The right armrest of a standing wheelchair is also a main member of its lifted upper frame.

Positions are (forward, up) from the hip pivot, in mm.
- Pivots at (0, 0) and (8, 47), with bushes of 12 mm outside diameter. Forks 14.5 mm wide close over them up to about 60 high, and 1 mm bush flanges lie on both faces.
- Actuator stud, 16 mm, at (−2, 132.5): 870 N, acting 42 mm outboard.
- Back frame: M8 screws at (−5, 86.5) and (−10, 158.5).
- The arm pad lies at height 177.5, from 55 to 460. Its plate has M4 screws from the inner side at 135 and 379, 11 below the top.
- The joystick stands at the same height, with M5 screws from below at 553 and 593.
- Loads: 760 N on the pad's front, 15 degrees outward; 500 N on the joystick, at 606.

500 a year.

All the interfaces lie in one upright plane, so I cut the frame from plate: 6061-T6, by laser, then milled and drilled. The sideways part of the 760 N sets the thickness. At the rear slot it adds 65 MPa to 117 from the downward part, about 180 in all against a yield near 240. That takes 18 mm.

The forks have room for only 12 mm between the bush flanges, so the plate is milled down there. It is also milled to 12 on the tongue under the joystick, where the loads are smaller: 500 N × 265 mm on 12 × 23 mm gives 125 MPa. The tongue thins from 23 to 16 mm toward its tip.

A load on the arm puts its top edge in tension. The pad's threads therefore go in from the side, and under the pad the edge is unbroken. Three slots run along the middle, where bending stress is low, to save mass. The actuator's stud has the full 18 mm to bear in.

The model, in CadQuery:

```python
"""Armrest frame right. KNEE, HIP and the other places are (forward, up) from the floor under the rear axle; the part itself is drawn from the hip pivot."""

import math
import cadquery as cq


def polar(r, angle, start=(0, 0)):
    return (start[0] + r * math.cos(math.radians(angle)), start[1] + r * math.sin(math.radians(angle)))


def step(start, angle, along, across=0):
    """The place that lies along a line at that angle, and across it to the left."""
    return polar(across, angle + 90, polar(along, angle, start))


RIGHT, LEFT = (-1, 1)
LEAD_IN = 0.5  # chamfer of bores, spigots and shaft ends
PLATE_T = 12  # the frame's tongue, and its eyes between the forks
CLEAR = {3: 3.4, 4: 4.5, 5: 5.5, 6: 6.6, 8: 9}
CLOSE = 8.2  # for an M8 screw that bears in its hole
STUD_SEAT = 16
KNEE, ARM_L, ARM_ANGLE = (530, 707), 468, 147.5
HIP = polar(ARM_L, ARM_ANGLE, KNEE)
HIP_LINK = (HIP[0] + 8, HIP[1] + 47)
PIN_D = 10
ARMREST_TOP, ARMREST_STEP, ARMREST_SLOTS, ARMREST_SLOT = 1136, 462, (222, 319, 416), (76, 12)
TONGUE_END, TONGUE_DEPTH = {RIGHT: 740, LEFT: 590}, {RIGHT: (23, 16), LEFT: (23, 18)}  # the frame runs on under the pad, and on the right under the joystick
ARMREST_T, TONGUE_FROM, EYES_BELOW = 18, 458, 1022  # the frame is milled down to PLATE_T on its tongue, and where the forks take it
ARMREST_SCREW_DROP = 11
PAD_START = 190
PAD_L = 405
PAD_X = PAD_START + PAD_L / 2
PAD_TABS = (-122, 122)
STANDOFFS = [(130, 1045), (125, 1117)]
ACTUATOR_HEAD = (133, 1091)
POD_X = 703
POD_SCREWS = (-15, 25)


def belt(circles, origin=(0, 0)):
    """An outline that runs anticlockwise round circles (x, y, radius), as a belt would; a negative radius is a hollow."""
    centres = shifted([c[:2] for c in circles], origin)
    radii = [c[2] for c in circles]
    normals = []
    for k, p in enumerate(centres):
        j = (k + 1) % len(centres)
        q = centres[j]
        way = math.atan2(q[1] - p[1], q[0] - p[0])
        normals.append(math.degrees(way - math.acos((radii[k] - radii[j]) / math.dist(p, q))))
    outline = cq.Workplane("XY")
    for k, (p, r) in enumerate(zip(centres, radii)):
        a, b = normals[k - 1], normals[k]
        sweep = (b - a) % 360 if r > 0 else -((a - b) % 360)
        first, middle, last = (polar(r, t, p) for t in (a, a + sweep / 2, b))
        outline = outline.lineTo(*first) if k else outline.moveTo(*first)
        outline = outline.threePointArc(middle, last)
    return outline.close()


def shifted(places, origin):
    return [(x - origin[0], z - origin[1]) for x, z in places]


def seat_bore(d, t):
    """A reamed hole through a plate t thick, with a lead-in at both ends."""
    r = d / 2
    return (
        cq.Workplane("XZ")
        .polyline([(0, 0), (r + LEAD_IN, 0), (r, LEAD_IN), (r, t - LEAD_IN), (r + LEAD_IN, t), (0, t)])
        .close()
        .revolve(360, (0, 0, 0), (0, 1, 0))
    )


def left_of(place, angle, origin):
    return shifted([step(place, angle, *p) for p in ((-100, 0), (800, 0), (800, 400), (-100, 400))], origin)


ARMREST_STEPS = {"tongue": ((TONGUE_FROM, ARMREST_TOP), -90, PLATE_T), "eyes": ((HIP[0], EYES_BELOW), 180, PLATE_T)}
ARMREST_SCREWS = [(PAD_X + x, ARMREST_TOP - ARMREST_SCREW_DROP) for x in PAD_TABS]


def armrest_blank(side):
    top, end, (root, tip) = ARMREST_TOP, TONGUE_END[side], TONGUE_DEPTH[side]
    under = [(ARMREST_STEP - 12, top - 19, 10), (ARMREST_STEP + 14, top - root - 20, -20), (end - 70, top - tip - 30, -30), (end - 4, top - tip + 4, 4)]
    return belt([(*HIP, 15), (140, 1040, 26), (178, 1089, -12), *under, (end - 4, top - 4, 4), (124, top - 16, 16), (134, 1050, 24)], HIP)


def armrest_frame(side):
    """Bears 760 N at 15 degrees outward on the pad's front (ISO 7176-8). The pad's screws go in from the side, so that the top edge, which is in tension, is unbroken. z runs outward from its inner face."""
    frame = (
        armrest_blank(side)
        .extrude(ARMREST_T)
        .pushPoints(shifted([(x, ARMREST_TOP - 14) for x in ARMREST_SLOTS], HIP))
        .slot2D(*ARMREST_SLOT)
        .cutBlind(ARMREST_T)
    )
    for place, angle, t in ARMREST_STEPS.values():
        frame = frame.cut(cq.Workplane("XY", origin=(0, 0, t)).polyline(left_of(place, angle, HIP)).close().extrude(ARMREST_T))
    for x, y in shifted([HIP, HIP_LINK], HIP):
        frame = frame.cut(seat_bore(PIN_D + 2, PLATE_T).translate((x, y, 0)))
    for x, y in shifted([ACTUATOR_HEAD], HIP):
        frame = frame.cut(seat_bore(STUD_SEAT, ARMREST_T).translate((x, y, 0)))
    standoff_holes = cq.Workplane("XY").pushPoints(shifted(STANDOFFS, HIP)).circle(CLOSE / 2).extrude(ARMREST_T)
    screw_holes = cq.Workplane("XY").pushPoints(shifted(ARMREST_SCREWS, HIP)).circle(4 / 2).extrude(ARMREST_T)  # M4
    return frame.cut(standoff_holes).cut(screw_holes)


pod_holes = (
    cq.Workplane("XZ", origin=(0, ARMREST_TOP - HIP[1], PLATE_T / 2))
    .pushPoints([(POD_X + x - HIP[0], 0) for x in POD_SCREWS])
    .circle(CLEAR[5] / 2)
    .extrude(TONGUE_DEPTH[RIGHT][0])
)

result = armrest_frame(RIGHT).cut(pod_holes)
```
